Design the rear end of a motor: it closes the shell, carries the rear bearing and lets the leads out at the top. Distances run rearward from the shell's end.

- Shell: bore 83.2, outside limit 86.
- Bearing 32 x 10, from -3.5 to 6.5, 75 N radial; wave washers behind it need 2 mm and push with 100 N.
- Four M4 screws from the front, on the diagonals of a 75 circle, tips at 9.7.
- A 3 x 24 dowel at the bottom of that circle, tip at -17.
- Circuit board 76 across, notched for the M4 screws and the dowel, with guide pins round it 78.1 across; bore 44, back to 1.4, pins to 2; a lead tie at the top to 6.6.
- Rubber tongue round the leads, 12 wide, from 0 to 5.2.
- Lead cover: two M3 screws 26 apart at 5.6, tips 36 above the axis.
- M4 screw and ring terminal for earth, at one side.

At most 24 mm long, IP43, 20,000 a year.

So many bosses, pockets and openings in one closed end call for a die casting, in A380; spigot, rim and bearing pocket are then turned. The spigot is 83.24 mm, 0.04 tight in the shell, so the cap can't shift sideways.

A 39 mm hub passes through the board's 44 mm bore and holds the bearing beside the board instead of behind it. The pocket ends at 8.5, which gives the washers their 2 mm, and the whole cap ends at 11.2.

The screw bosses begin at 3, clear of the board's pins, and leave the M4 screws 6.7 mm less a short countersink. The room's floor lies at 8.2, behind the lead tie. A 12 mm notch, open at the rim, takes the rubber tongue. Two lugs with spot faces 40 above the axis carry the M3 threads. The earth terminal lies in a pocket 3.2 deep that opens through the rim, so its barrel can point outward.

The part in FreeCAD (millimetres):

```python
"""Rear cap, built about z, which points to the rear; z = 0 is the shell's end, and y is up.

MOTOR_LENGTH, SHELL_REAR and REAR_BEARING are measured from the mounting face at the motor's front.
"""

import math
import FreeCAD as App
import Part
from FreeCAD import Vector

BODY_D = 86
MOTOR_LENGTH = 92.2
SHELL_REAR = 81
SHELL_MOUTH = 83.2
SPIGOT_LENGTH, SPIGOT_GRIP = 3, 0.04  # lightly pressed into the shell's ground mouth: no play for the air gap to lose
LEAD_IN = 0.3
STOCK = 0.5  # on faces that are turned
DRAFT_OUT, DRAFT_IN = 2, 3
CAST_FILLET, ROOT_FILLET, SMALL_FILLET = 1.2, 0.8, 0.6
ROOM_D, HUB_D = 80, 39  # at the open end
RIB_WIDTH = 2.8
RELIEF_D, RELIEF_DEPTH = 25, 1  # cast deeper than the washers' seat, so that only the seat is turned
TIE_CIRCLE = 75
TIE_D = 4
TIE_BOSS = 8.4
TIE_ANGLES = (45, 135, 225, 315)
DOWEL_D = 3
DOWEL_DEPTH = 4
DOWEL_ANGLE = 270
DOWEL_SEAT = DOWEL_D - 0.02
DOWEL_DRILL = 2.8
DOWEL_DRILL_DEPTH = 4.6
CAP_LENGTH, CAP_EDGE = MOTOR_LENGTH - SHELL_REAR, 0.5
CAP_FLOOR, CAP_BOSS_TOP, CAP_RIB_TOP = 8.2, 3, 4.5
CORED_HOLE, CORED_MOUTH = 2.8, 4.4  # lead the tapping drill and the screw
LEAD_NOTCH_WIDTH, LEAD_NOTCH_DEPTH = 12, 5.2
LUG_WIDTH, LUG_FOOT, SPOT_D, SPOT_HEIGHT = 7, 33.5, 4, 40  # under the outlet's screws
EARTH_ANGLE, EARTH_SEAT, EARTH_POCKET = 0, 8, 10  # for an M4 crimp ring terminal, whose barrel overhangs the rim
EARTH_PAD, EARTH_PAD_TOP = 14, 5.5
BEARING_D = 32
BEARING_WIDTH = 10
POCKET_D = BEARING_D + 0.01  # H7
REAR_BEARING = 77.5
WAVE_THICK = 0.4
WAVE_FITTED = 1.6
WAVE_COUNT = 2
WAVE_ROOM = WAVE_FITTED + (WAVE_COUNT - 1) * WAVE_THICK
CAP_HUB_TOP = REAR_BEARING - SHELL_REAR + STOCK
CAP_POCKET_FLOOR = REAR_BEARING + BEARING_WIDTH + WAVE_ROOM - SHELL_REAR
OUTLET_SCREW_PITCH = 26
OUTLET_SCREW_D = 3


def lean(height, angle):
    return height * math.tan(math.radians(angle))


def polar(radius, angle):
    return radius * math.cos(math.radians(angle)), radius * math.sin(math.radians(angle))


def section(corners, rounded=(), radius=CAST_FILLET):
    """A closed outline of (radius, z) for a revolve; the corners in `rounded` are filleted."""
    points = [Vector(x, 0, z) for x, z in corners]
    path = []
    for i, point in enumerate(points):
        if corners[i] in rounded:
            back = (points[i - 1] - point).normalize()
            ahead = (points[(i + 1) % len(points)] - point).normalize()
            half = back.getAngle(ahead) / 2
            reach = radius / math.tan(half)
            middle = point + (back + ahead).normalize() * (radius / math.sin(half) - radius)
            path.append((point + back * reach, middle, point + ahead * reach))
        else:
            path.append((point,))
    edges = []
    for i, step in enumerate(path):
        edges.append(Part.LineSegment(path[i - 1][-1], step[0]).toShape())
        if len(step) == 3:
            edges.append(Part.Arc(*step).toShape())
    return Part.Face(Part.Wire(edges))


def turned(outline):
    return outline.revolve(Vector(0, 0, 0), Vector(0, 0, 1), 360)


TIE_PLACES = [polar(TIE_CIRCLE / 2, angle) for angle in TIE_ANGLES]
DOWEL_PLACE = polar(TIE_CIRCLE / 2, DOWEL_ANGLE)
EARTH_PLACE = polar(TIE_CIRCLE / 2, EARTH_ANGLE)  # the board is notched here, and the coils lie further in: a screw that is too long touches neither


def roots(room, floor):
    """The edges of a casting's room that lie on its floor or rise from it."""
    return [edge for edge in room.Edges
            if any(abs(v.Z - floor) < 1e-5 for v in edge.Vertexes)
            and not any(edge.isSeam(face) for face in room.Faces)]


def dowel_hole():
    """Reamed, with a lead-in; its mouth at z = 0, and its floor toward -z"""
    seat, drill = DOWEL_SEAT / 2, DOWEL_DRILL / 2
    return turned(section([(0, 0), (seat + LEAD_IN, 0), (seat, -LEAD_IN), (seat, -DOWEL_DEPTH), (drill, -DOWEL_DEPTH),
                           (drill, -DOWEL_DRILL_DEPTH), (0, -DOWEL_DRILL_DEPTH - lean(drill, 20))]))


def earth_slot(width, z):
    """The outline of the earth terminal's pocket, or of the pad behind it: from the screw out through the rim."""
    r = width / 2
    inner = TIE_CIRCLE / 2
    outer = BODY_D - inner
    slot = Part.Wire([
        Part.LineSegment(Vector(inner, -r, z), Vector(outer, -r, z)).toShape(),
        Part.Arc(Vector(outer, -r, z), Vector(outer + r, 0, z), Vector(outer, r, z)).toShape(),
        Part.LineSegment(Vector(outer, r, z), Vector(inner, r, z)).toShape(),
        Part.Arc(Vector(inner, r, z), Vector(inner - r, 0, z), Vector(inner, -r, z)).toShape(),
    ])
    return slot.rotated(Vector(0, 0, 0), Vector(0, 0, 1), EARTH_ANGLE) if EARTH_ANGLE else slot


def cored_mouth():
    """The cast countersink of a tapped hole; its rim at z = 0, narrowing toward -z"""
    depth = (CORED_MOUTH - CORED_HOLE) / 2 + LEAD_IN
    return Part.makeCone(CORED_HOLE / 2 - LEAD_IN, CORED_MOUTH / 2, depth, Vector(0, 0, -depth))


def drafted_block(x, y, length, width, top):
    """A block on the room's floor, from its corner at (x, y); it narrows toward its top."""
    outlines = []
    for z in (CAP_FLOOR, top):
        inset = lean(CAP_FLOOR - z, DRAFT_IN)
        x1, x2 = x + inset, x + length - inset
        y1, y2 = y + inset, y + width - inset
        outlines.append(Part.makePolygon([Vector(x1, y1, z), Vector(x2, y1, z), Vector(x2, y2, z), Vector(x1, y2, z), Vector(x1, y1, z)]))
    return Part.makeLoft(outlines, True, True)


def cap_room():
    """The room for the board and the leads in the rear cap, round its hub, ribs and bosses"""
    end = -SPIGOT_LENGTH - STOCK
    room = turned(section([(ROOM_D / 2 - lean(CAP_FLOOR - end, DRAFT_OUT), CAP_FLOOR), (ROOM_D / 2, end), (0, end), (0, CAP_HUB_TOP),
                           (HUB_D / 2, CAP_HUB_TOP), (HUB_D / 2 + lean(CAP_FLOOR - CAP_HUB_TOP, DRAFT_IN), CAP_FLOOR)]))
    # Ribs, and bosses for the screws and the dowel
    rib = drafted_block(HUB_D / 2 - 1, -RIB_WIDTH / 2, (TIE_CIRCLE - HUB_D) / 2, RIB_WIDTH, CAP_RIB_TOP)
    for angle in TIE_ANGLES:
        room = room.cut(rib.rotated(Vector(0, 0, 0), Vector(0, 0, 1), angle))
    height = CAP_FLOOR - CAP_BOSS_TOP
    for x, y in [*TIE_PLACES, DOWEL_PLACE, EARTH_PLACE]:
        room = room.cut(Part.makeCone(TIE_BOSS / 2 - lean(height, DRAFT_IN), TIE_BOSS / 2, height, Vector(x, y, CAP_BOSS_TOP)))
    # Pad behind the earth terminal
    pad_top = earth_slot(EARTH_PAD - 2 * lean(CAP_FLOOR - EARTH_PAD_TOP, DRAFT_IN), EARTH_PAD_TOP)
    room = room.cut(Part.makeLoft([earth_slot(EARTH_PAD, CAP_FLOOR), pad_top], True, True))
    # Lugs for the outlet's screws
    for x in (-OUTLET_SCREW_PITCH / 2, OUTLET_SCREW_PITCH / 2):
        room = room.cut(drafted_block(x - LUG_WIDTH / 2, LUG_FOOT, LUG_WIDTH, SPOT_HEIGHT - LUG_FOOT, CAP_LENGTH / 2 - OUTLET_SCREW_D))
    room = room.makeFillet(ROOT_FILLET, roots(room, CAP_FLOOR))
    on_pad = [edge for edge in room.Edges
              if all(abs(v.Z - EARTH_PAD_TOP) < 0.01 for v in edge.Vertexes) and type(edge.Curve) == Part.Circle]
    return room.makeFillet(ROOT_FILLET, [min(on_pad, key=lambda edge: edge.Curve.Radius)])


# Spigot, shoulder and rim
spigot, rim, end = (SHELL_MOUTH + SPIGOT_GRIP) / 2, BODY_D / 2, -SPIGOT_LENGTH
cap = turned(section([
    (0, end), (spigot - LEAD_IN, end), (spigot, end + LEAD_IN), (spigot, 0), (rim, 0),
    (rim, CAP_LENGTH - CAP_EDGE), (rim - CAP_EDGE, CAP_LENGTH), (0, CAP_LENGTH),
]))

# Pocket of the earth terminal, and the lead-in of its screw
pocket_mouth = earth_slot(EARTH_POCKET + 2 * lean(CAP_LENGTH - EARTH_SEAT, 2 * DRAFT_IN), CAP_LENGTH)
pocket = Part.makeLoft([earth_slot(EARTH_POCKET, EARTH_SEAT), pocket_mouth], True, True)
pocket = pocket.makeFillet(SMALL_FILLET, [e for e in pocket.Edges if all(abs(v.Z - EARTH_SEAT) < 1e-5 for v in e.Vertexes)])
cap = cap.cut(pocket)
cap = cap.cut(cored_mouth().translated(Vector(*EARTH_PLACE, EARTH_SEAT)))

cap = cap.cut(cap_room())

# Cored leads for the tapped holes
lead = cored_mouth().rotated(Vector(0, 0, 0), Vector(1, 0, 0), 180)
for x, y in TIE_PLACES:
    cap = cap.cut(lead.translated(Vector(x, y, CAP_BOSS_TOP)))

# Notch for the leads
below = end - STOCK
mouth = LEAD_NOTCH_WIDTH / 2 + lean(LEAD_NOTCH_DEPTH - below, DRAFT_IN)
corners = [(LEAD_NOTCH_WIDTH / 2, LEAD_NOTCH_DEPTH), (-LEAD_NOTCH_WIDTH / 2, LEAD_NOTCH_DEPTH)]
notch = section([*corners, (-mouth, below), (mouth, below)], corners).translated(Vector(0, LUG_FOOT, 0))
cap = cap.cut(notch.extrude(Vector(0, LEAD_NOTCH_WIDTH, 0)))

# Bearing pocket
cap = cap.cut(turned(section([(0, CAP_POCKET_FLOOR), (POCKET_D / 2, CAP_POCKET_FLOOR), (POCKET_D / 2, CAP_HUB_TOP + STOCK),
                              (POCKET_D / 2 + STOCK, CAP_HUB_TOP), (0, CAP_HUB_TOP)])))
seat, relief = CAP_POCKET_FLOOR - STOCK, CAP_POCKET_FLOOR + RELIEF_DEPTH / 2
corner = (RELIEF_D / 2 - STOCK, relief)
cap = cap.cut(turned(section([(0, relief), corner, (RELIEF_D / 2, seat), (0, seat)], [corner], ROOT_FILLET)))

# M4 for the tie screws and the earth screw
for x, y in [*TIE_PLACES, EARTH_PLACE]:
    cap = cap.cut(Part.makeCylinder(TIE_D / 2, CAP_LENGTH - CAP_BOSS_TOP, Vector(x, y, CAP_BOSS_TOP)))
cap = cap.cut(dowel_hole().rotated(Vector(0, 0, 0), Vector(1, 0, 0), 180).translated(Vector(*DOWEL_PLACE, CAP_BOSS_TOP)))

# Spot-faced M3 for the outlet
for x in (-OUTLET_SCREW_PITCH / 2, OUTLET_SCREW_PITCH / 2):
    cap = cap.cut(Part.makeCylinder(OUTLET_SCREW_D / 2, SPOT_HEIGHT - LUG_FOOT, Vector(x, LUG_FOOT, CAP_LENGTH / 2), Vector(0, 1, 0)))
    cap = cap.cut(Part.makeCylinder(SPOT_D / 2, SPOT_D, Vector(x, SPOT_HEIGHT, CAP_LENGTH / 2), Vector(0, 1, 0)))

result = cap
Part.show(result)
```
